On four of a robot's small belt pulleys, one piece has to keep the belt from running off the open end and hold the pulley on its shaft. The pulleys have 24 teeth and are 37.1 mm across the tips, and the belt's back stands 1.7 mm above these. Their bores are 10 or 14 mm, and each pulley's end face stands 0.5 to 1 mm proud of its shaft. The shaft has an M4 thread in its end for a button-head screw, 2.2 mm high. A cover's inner face lies 6.3 mm beyond the pulley's end. Speeds reach 4,200 rpm, in a closed, dry room. At four to a robot, 1,200 are needed a year.

Because the pulley stands proud of its shaft, a plain disc under the end screw clamps it and guides the belt at once. Only the outside diameter and the thickness are left to choose.

The belt's back runs at 37.1 + 2 × 1.7 = 40.5 mm. A 44 mm disc stands nearly 1.8 mm above it, enough to turn the belt back. At 2 mm thick, with the 2.2 mm screw head, it takes 4.2 mm of the 6.3 mm under the cover.

The 4.5 mm hole fits the M4 screw, and the disc spans either bore, so one piece serves all four places. It is cut by laser from mild steel, deburred so that it doesn't fray the belt, and zinc plated.

The model, in FreeCAD:

```python
"""Pulley flange."""

import math

import FreeCAD as App
import Part
from FreeCAD import Vector

CLEARANCE = {3: 3.4, 4: 4.5, 5: 5.5, 6: 6.6, 8: 9, 10: 11}
BELT_PITCH = 5
PITCH_LINE = 0.57
SMALL_TEETH = 24
RIM_H = 3.5
WASHER_T = 2


def pulley_radius(teeth):
    return teeth * BELT_PITCH / (2 * math.pi) - PITCH_LINE


d = round(2 * (pulley_radius(SMALL_TEETH) + RIM_H))
disc = Part.makeCylinder(d / 2, WASHER_T)
hole = Part.makeCylinder(CLEARANCE[4] / 2, WASHER_T + 2, Vector(0, 0, -1))

result = disc.cut(hole)
Part.show(result)
```
